A corner of a factory vehicle's top needs a deck panel that also presents the emergency stop. Measure x from the centreline, y from mid-length towards the end, z from the floor.

The panel's top is flush at z 260. It lies between a rail at x 292 and the end cover's skin, whose inner faces are at x 588 and y 883. A waist cover ends at y 272. M4 threads wait below at x 308 and 512, y 400 and 550; they can be over a millimetre out after welding.

At the outer corner the skin cuts across at 45°, its inner face 34.5 mm in from where the faces at x 588 and y 883 would meet, and its top edge falls by 32 mm. The stop button, for a 22 mm hole, belongs on that slope, where it can be hit from the side or the end. A 12 mm reset button goes at x 475, y 652. Two flush pulls, 61 x 39 mm behind the panel and with screws 74 mm apart, lift the whole cover together with two on its other side. Output is 120 a year.

The panel is flat apart from one corner, so it is laser-cut from 2 mm DC01 and folded once across that corner. The fold lies 79 mm in from where the skin's side and end faces would meet, and the facet slopes down at 37°. That follows the skin's edge and turns the stop button outward. Its hole is 22.4 mm, in the middle of the facet.

The panel starts at x 296 and y 274, which leaves gaps to the rail and the waist cover. The four fixing holes are 7.5 mm for M4 screws, so the panel can shift 1.75 mm each way under wide washers and still find threads that moved in welding.

The pulls sit at x 430, y 335 and 723, one towards each end, so that with the two on the other side the cover lifts level. A 12.2 mm hole takes the reset button. The panel is powder coated together with the cover it is welded into.

The part in CadQuery (millimetres):

```python
"""Corner deck, at the vehicle's near end: y is negative here, the brief's y with its sign changed."""

from math import cos, radians, sin, sqrt, tan
import cadquery as cq

HALF_W = 590
HALF_L = 885
SKIN = 2
DECK = 260
WAIST_Y = 270
FACET_FOLD = 79
FACET_END = 35.5
FACET_ANGLE = 37
PULL_X = 430
PULL_PITCH = 74
PULL_INNER = 335
PULL_OUTER = 723
RESET_AT = (475, 652)
RAIL_OUT = 292
COVER_HOLE = 7.5
DECK_IN = RAIL_OUT + 4
OUTER_ROW = 308
TAB_ROW = 512
CORNER_SCREWS = (400, 550)
CLEAR = {3: 3.4, 4: 4.5, 5: 5.5, 6: 6.6, 8: 9, 10: 11, 12: 13.5}
ROOT2 = sqrt(2)

PULL_CUT = (62, 40)


def facet_frame(deck):
    """At the near corner: x runs inward along the diagonal, y is up."""
    return cq.Plane(origin=(HALF_W - SKIN, SKIN - HALF_L, deck - SKIN / 2), xDir=(-1, 1, 0), normal=(1, 1, 0))


def facet(deck):
    """The bent flange across the corner, with the stop button's hole."""
    angle, radius = radians(FACET_ANGLE), 2
    half = FACET_FOLD - 1.6
    setback = (radius + SKIN / 2) * tan(angle / 2)
    bend_x, bend_y = FACET_FOLD + setback, -radius - SKIN / 2

    def on_bend(r, a):
        return (bend_x - r * sin(a), bend_y + r * cos(a))

    frame = facet_frame(deck)
    fold = (
        cq.Workplane(frame)
        .moveTo(FACET_FOLD + 10, -SKIN / 2)
        .lineTo(FACET_FOLD + 10, SKIN / 2)
        .lineTo(bend_x, SKIN / 2)
        .threePointArc(on_bend(radius + SKIN, angle / 2), on_bend(radius + SKIN, angle))
        .lineTo(*on_bend(radius, angle))
        .threePointArc(on_bend(radius, angle / 2), (bend_x, -SKIN / 2))
        .close()
        .extrude(half, both=True)
    )

    # On the slope, x runs along the fold and y runs uphill from the facet's end to the fold
    slope = cq.Plane(
        origin=frame.toWorldCoords((FACET_FOLD, 0, 0)),
        xDir=(1, 1, 0),
        normal=(sin(angle) / ROOT2, -sin(angle) / ROOT2, cos(angle)),
    )

    def fall(d):
        return (d - FACET_FOLD) / cos(angle)

    shoulder, end = FACET_END + 1.7, FACET_END - 4.5
    flap = (
        cq.Workplane(slope)
        .polyline([
            (-half, -setback),
            (-shoulder, fall(FACET_END + 2.5)),
            (-end, fall(FACET_END)),
            (end, fall(FACET_END)),
            (shoulder, fall(FACET_END + 2.5)),
            (half, -setback),
        ])
        .close()
        .moveTo(0, fall((FACET_FOLD + FACET_END) / 2))
        .circle(22.4 / 2)  # IEC 60947-5-1 hole for a 22 mm button
        .extrude(SKIN / 2, both=True)
    )
    return fold.union(flap)


def corner_outline(start):
    x, y, leg = HALF_W - SKIN, SKIN - HALF_L, (FACET_FOLD + 1.2) * ROOT2
    return [(DECK_IN, -start), (x, -start), (x, y + leg), (x - leg, y), (DECK_IN, y)]


def corner_screws():
    return [(TAB_ROW, -y) for y in CORNER_SCREWS] + [(OUTER_ROW, -y) for y in CORNER_SCREWS]


def make_corner_deck():
    top = cq.Workplane("XY", origin=(0, 0, DECK))
    pulls = [(PULL_X, -y) for y in (PULL_INNER, PULL_OUTER)]
    pull_screws = [(x + s * PULL_PITCH / 2, y) for x, y in pulls for s in (1, -1)]
    pull_cuts = top.pushPoints(pulls).rect(*PULL_CUT).extrude(-SKIN).edges("|Z").fillet(4)
    return (
        top.polyline(corner_outline(WAIST_Y + SKIN + 2))
        .close()
        .extrude(-SKIN)
        .pushPoints(corner_screws())
        .circle(COVER_HOLE / 2)
        .cutBlind(-SKIN)
        .pushPoints([(RESET_AT[0], -RESET_AT[1])])
        .circle(12.2 / 2)
        .cutBlind(-SKIN)
        .pushPoints(pull_screws)
        .circle(CLEAR[4] / 2)
        .cutBlind(-SKIN)
        .cut(pull_cuts)
        .union(facet(DECK))
    )


result = make_corner_deck()
```
